In this vacuum oven's door the sealing glass floats, so that springs can press it on the gasket. Your part carries its upper edge; a second one, turned by half a turn, carries the lower. We need 4,000 a year.

The glass is 344 x 330 x 12 mm and weighs 3.4 kg. A silicone channel, 330 mm long with 1.5 mm walls, laps its edge by 7 mm and should be squeezed 0.2 mm on each face.

From the glass's centre, two rods stand at 184 mm either side and 155 mm up. They are 7 mm in diameter between two stops: a 10 mm shoulder 0.7 mm in front of the glass's rear face, and a 12 mm washer 6.1 mm behind that face. At rest the glass should be able to go 2 mm forward and about 3.3 mm back. Round each rod a spring, 13 mm across, comes from the front and pushes back with 28 N.

The gasket reaches 154 mm up and 166.5 mm sideways. Expect heat of around 130 °C and some solvent vapour when the door is opened.

Glass edge, springs and stops meet in one folded channel of 1.52 mm stainless 304, laser-cut and bent. It needs no coating that heat or solvent could attack.

Inside it is 14.6 mm wide, 0.4 mm less than glass and silicone together, which gives the squeeze asked. Its legs are 10 mm long: they cover the silicone's 7 mm lap and end 4 mm above the gasket.

The rear leg runs out to 195 mm either side and drops into two lugs, 22 mm wide, with 8.4 mm holes. These slide on the 7 mm rods but cannot pass the 10 mm shoulder or the washer. The lugs' front faces lie 1.3 mm behind the glass's rear face, which sets the travel at 2 mm forward and 3.3 mm back.

Each spring bends its lug by 28 x 10 / (22 x 1.52² / 6) = 33 MPa at the fold, which is low for 304.

The front leg stops at 168 mm, as farther out it would cross the springs, which begin at 177.5 mm.

The part in FreeCAD (millimetres):

```python
"""Glass support. A channel over the silicone on the glass's upper edge.
x and z start from the glass's centre; y runs toward the back, and the glass's rear face lies at y = -12."""

import math

import FreeCAD as App
import Part
from FreeCAD import Vector

BACK = Vector(0, 1, 0)
FRONT = Vector(0, -1, 0)
DOWN = Vector(0, 0, -1)
SIDES = (-1, 1)
GA16 = 1.52
GLASS_W, GLASS_H, GLASS_T, GLASS_Y = 344, 330, 12, -12
PAD_T, PAD_LAP, PAD_SQUEEZE = 1.5, 7, 0.2
CHANNEL_Y = (GLASS_Y - GLASS_T - PAD_T + PAD_SQUEEZE, GLASS_Y + PAD_T - PAD_SQUEEZE)
ROD_X = 184
ROD_Z = 155
ROD_HOLE = 8.4


def span(size, middle=0):
    return middle - size / 2, middle + size / 2


def block(x, y, z):
    return Part.makeBox(x[1] - x[0], y[1] - y[0], z[1] - z[0], Vector(x[0], y[0], z[0]))


def fold(start, end, inward, rise, height, t):
    """A square flange on the outer corner line from start to end. The sheet lies inward of it and ends two thicknesses
    short of the line."""
    def point(u, v):
        return start + inward * u + rise * v

    def bend(r, first, last):
        middle = 2 * t - r * math.sqrt(0.5)
        return Part.Arc(first, point(middle, middle), last).toShape()

    outer = bend(2 * t, point(2 * t, 0), point(0, 2 * t))
    leg = Part.makePolygon([point(0, 2 * t), point(0, height), point(t, height), point(t, 2 * t)])
    inner = bend(t, point(t, 2 * t), point(2 * t, t))
    close = Part.makeLine(point(2 * t, t), point(2 * t, 0))
    profile = Part.Face(Part.Wire([outer] + leg.Edges + [inner, close]))
    return profile.extrude(end - start)


def sheet(x, z, y, t, r=1):
    """An upright sheet from y toward the back, with round lower corners."""
    plate = block(x, (y, y + t), z)
    corners = [e for e in plate.Edges
               if e.BoundBox.YLength > t / 2 and e.CenterOfMass.z < z[0] + 0.01]
    return plate.makeFillet(r, corners)


top, half, short = GLASS_H / 2 + PAD_T + GA16, ROD_X + 11, GLASS_W / 2 - 4
front, back, leg = CHANNEL_Y[0] - GA16, CHANNEL_Y[1] + GA16, PAD_LAP + PAD_T + GA16

support = block((-half, half), (front + 2 * GA16, back - 2 * GA16), (top - GA16, top))
parts = [
    fold(Vector(-short, front, top), Vector(short, front, top), BACK, DOWN, leg, GA16),
    fold(Vector(-half, back, top), Vector(half, back, top), FRONT, DOWN, leg, GA16),
]
for s in SIDES:
    parts.append(sheet(span(22, s * ROD_X), (ROD_Z - 10, top - 2 * GA16), CHANNEL_Y[1], GA16, 3))
support = support.multiFuse(parts).removeSplitter()

for s in SIDES:
    support = support.cut(Part.makeCylinder(ROD_HOLE / 2, GA16, Vector(s * ROD_X, back, ROD_Z), FRONT))

result = support
Part.show(result)
```
